- Half of a robot's shoulder cover: the front on the left arm, the back on the right. It moves with the arm.
- Datum, left arm: middle of the shoulder's roll motor. The motor's axis is y (back), z points up the arm, x away from the body.
- Fork: front face at y = -42.5, with M3 threads at x = ±19.9, z = -11.5. Its base reaches down to z = -46.
- Motor: 68 mm across, from y = -37.5 to 37.5. It and its bracket stay with the body while the arm swings from 10° inward to 150° outward.
- The body's side lies 42.5 mm inboard, and falls away below z = -39.
- The upper arm's cover turns below z = -51.8; it is 69 x 71 mm there.
- The other half meets this one at y = 0.
- A round 64 mm lid hides the screws. Its three 6 mm hooks sit 29.4 mm from the axis, at 75°, 180° and 285° from straight down.
- 200 a year.

A cover that wrapped the whole motor would hit the bracket as the arm swings. This half therefore covers only the fork: a round face in front of the cheek, and a skirt round the base. Between them, behind y = -37.2, it is cut open, and the motor shows.

It is sintered in PA12 and painted. The hook slots, bezel and thin skirt come out of one print, where a mould would need slides.

The wall is 2 mm. The round end has a radius of 39 mm, which keeps it 3.5 mm off the body at any angle. The skirt ends at z = -51 in the same 69 x 71 mm outline as the upper arm, with a turning gap of 0.8.

A flat 2 mm web lies on the fork's face. The countersunk M3 heads are 1.9 mm deep, so they end flush under the lid. A bezel, 1.2 mm high, surrounds the lid, and two 6 mm notches in it let a blade in to lift it. The lid lies flat on the web, so with notches in the bezel alone a blade would meet only its edge. They therefore go 1 mm down into the web, and 1.7 mm in under the lid. That opens a gap 1 mm high under the lid's edge, which a thin blade enters at a slant. It leaves 1 mm of web below it, and about 0.8 mm of the cover's wall just outside the bezel.

The model, in CadQuery:

```python
"""Shoulder cowl A."""

import math
import cadquery as cq

MODULE_LENGTH = 75
CHEEK = 5
SCREW_CLEAR, SCREW_COUNTERSINK = 3.4, 6.72  # M3, ISO 273, ISO 10642
COVER_ANGLES = (60, -60)
WALL = 2
WEB = 2
SMALL_CAP = 64
CAP_RIM = 1.2
HOOK_LENGTH = 6
HOOK_THICK = 0.8
PRY_ANGLE = 42  # two notches in the bezel of each small cap; they run on into the web, under the cap's edge


def polar(radius, angle, centre=(0, 0)):
    return centre[0] + radius * math.cos(math.radians(angle)), centre[1] + radius * math.sin(math.radians(angle))


AROUND = 32


def evened(rows, step):
    """Rows at even steps, on curves that pass through the given ones and never overshoot them."""
    rows = sorted((r[0], -r[1], *r[1:]) if len(r) == 5 else r for r in rows)
    steps = [math.hypot(b[0] - a[0], max(abs(v - u) for u, v in zip(a[1:5], b[1:5]))) for a, b in zip(rows, rows[1:])]
    rates = [[(v - u) / h for u, v in zip(a, b)] for a, b, h in zip(rows, rows[1:], steps)]
    slopes = [rates[0], *([2 * p * q / (p + q) if p * q > 0 else 0 for p, q in zip(a, b)] for a, b in zip(rates, rates[1:])), rates[-1]]
    run = [sum(steps[:i]) for i in range(len(steps) + 1)]
    count, out = max(round(sum(steps) / step), 5), []
    for s in (run[-1] * i / count for i in range(count + 1)):
        k = min(sum(r <= s for r in run), len(steps)) - 1
        t, h = (s - run[k]) / steps[k], steps[k]
        out.append([(1 + 2 * t) * (1 - t) ** 2 * a + t * (1 - t) ** 2 * h * p + t * t * (3 - 2 * t) * b + t * t * (t - 1) * h * q
                    for a, b, p, q in zip(rows[k], rows[k + 1], slopes[k], slopes[k + 1])])
    return out


def girth(z, x0, x1, y0, y1, n):
    """Points round one row."""
    points = []
    for k in range(AROUND):
        u, v = polar(1, 360 * k / AROUND + 45)
        reach = (abs(u) ** n + abs(v) ** n) ** (-1 / n)
        points.append(cq.Vector((x0 + x1) / 2 + (x1 - x0) / 2 * u * reach, (y0 + y1) / 2 + (y1 - y0) / 2 * v * reach, z))
    return points


def hoop(points):
    way = ((points[1] - points[-1]) * 8 - points[2] + points[-2]) / 12
    edge = cq.Edge.makeSpline([*points, points[0]], tangents=[way, way], parameters=list(range(AROUND + 1)), scale=False)
    return cq.Wire.assembleEdges([edge])


def inset(rows, wall):
    """The rows of the room inside a wall. It runs out past the lower end and is shut at the top."""
    fine = evened(rows, 0.25)
    first, last = fine[0][0] - 0.6, fine[-1][0] - wall
    room = []
    for z in (first + (last - first) * (1 - math.cos(math.pi * k / 120)) / 2 for k in range(121)):
        here = min(fine, key=lambda row: abs(row[0] - z))
        near = [(row, math.sqrt(wall ** 2 - (row[0] - z) ** 2)) for row in fine if abs(row[0] - z) < wall] or [(here, wall)]
        room.append((z, *[way * min(way * row[k] - reach for row, reach in near) for k, way in ((1, -1), (2, 1), (3, -1), (4, 1))], here[5]))
    return room


def body(rows, step):
    """The solid through the rows."""
    return cq.Workplane(obj=cq.Solid.makeLoft([hoop(girth(*row)) for row in evened(rows, step)]))


def barrel(radius, half_width, edge, n, angles):
    """Rows of a joint's round end about Y, with a rounded edge."""
    rows = []
    for angle in angles:
        across, rise = polar(radius, angle)
        into = max(abs(rise) - radius + edge, 0)
        width = half_width - edge + math.sqrt(edge ** 2 - into ** 2)
        rows.append((rise, across, -width, width, n))
    return rows


SHOULDER_SEAM = -51
SHOULDER_ROWS = ((SHOULDER_SEAM, 34.5, -35.5, 35.5, 2.4), (-44, 35, -41, 41, 3.2), (-35, 36, -45, 45, 5.5), (-28, 37, -45, 45, 6), (-20, 38, -45, 45, 6),
                 *barrel(39, 45, 5, 6, (0, 20, 40, 55, 68, 80)))

# On the back of the web, looking out
SEAT = cq.Plane(origin=(0, -(MODULE_LENGTH / 2 + CHEEK), 0), xDir=(0, 0, -1), normal=(0, -1, 0))


def on_seat(height=0):
    return cq.Workplane(SEAT).workplane(offset=height)


def cap_seat(cowl, d):
    """A bezel and web for a cap."""
    bezel = on_seat().circle(d / 2 + 1.6).extrude(WEB + CAP_RIM).faces("<Y").workplane().hole(d, CAP_RIM)
    hook_radius = d / 2 - 2.6
    hook_backs = (
        on_seat(WEB - HOOK_LENGTH + 0.05)
        .polarArray(hook_radius + 1.25, 75, 210, 3)
        .rect(2.3, 9)
        .extrude(HOOK_LENGTH - WEB + 0.95)
    )
    hook_slots = (
        on_seat(-HOOK_LENGTH)
        .polarArray(hook_radius - (HOOK_THICK + 0.8) / 2, 75, 210, 3)
        .rect(HOOK_THICK + 1, 5.8)
        .extrude(HOOK_LENGTH + WEB + 1)
    )
    return (
        cowl.union(bezel)
        .union(hook_backs)
        .cut(hook_slots)
        .copyWorkplane(on_seat(WEB))
        .pushPoints([polar(23, angle) for angle in COVER_ANGLES])
        .cskHole(SCREW_CLEAR, SCREW_COUNTERSINK, 90)
    )


def make_shoulder_cowl():
    """The front half."""
    window = (
        cq.Workplane("XZ")
        .polyline([(-60, 60), (-60, -44), (-24, -44), (-16, -35), (20, -35), (30, -22), (60, -22), (60, 60)])
        .close()
        .extrude(50, both=True)
        .edges(cq.selectors.NearestToPointSelector((20, 0, -35)))
        .fillet(6)
    )
    window_width = (
        cq.Workplane("YZ")
        .polyline([(24, -44), (37.2, -33), (37.2, 80), (-37.2, 80), (-37.2, -33), (-24, -44)])
        .close()
        .extrude(70, both=True)
        .edges("|X and (not >Z)")
        .fillet(4)
    )
    back_half = cq.Workplane("XY").box(200, 100, 200, centered=(True, False, True))
    cap_opening = on_seat(-4).circle((SMALL_CAP + 1) / 2).extrude(20)

    cowl = (
        body(SHOULDER_ROWS, 6)
        .cut(body(inset(SHOULDER_ROWS, WALL), 6))
        .cut(back_half)
        .cut(cap_opening)
        .cut(window.intersect(window_width))
    )
    cowl = cap_seat(cowl, SMALL_CAP)
    pry_notches = (
        on_seat(WEB - 1)
        .polarArray(SMALL_CAP / 2 + 0.5, -PRY_ANGLE, 2 * PRY_ANGLE, 2)
        .rect(5, 6)
        .extrude(6)
    )
    return cowl.cut(pry_notches)


result = make_shoulder_cowl()
```
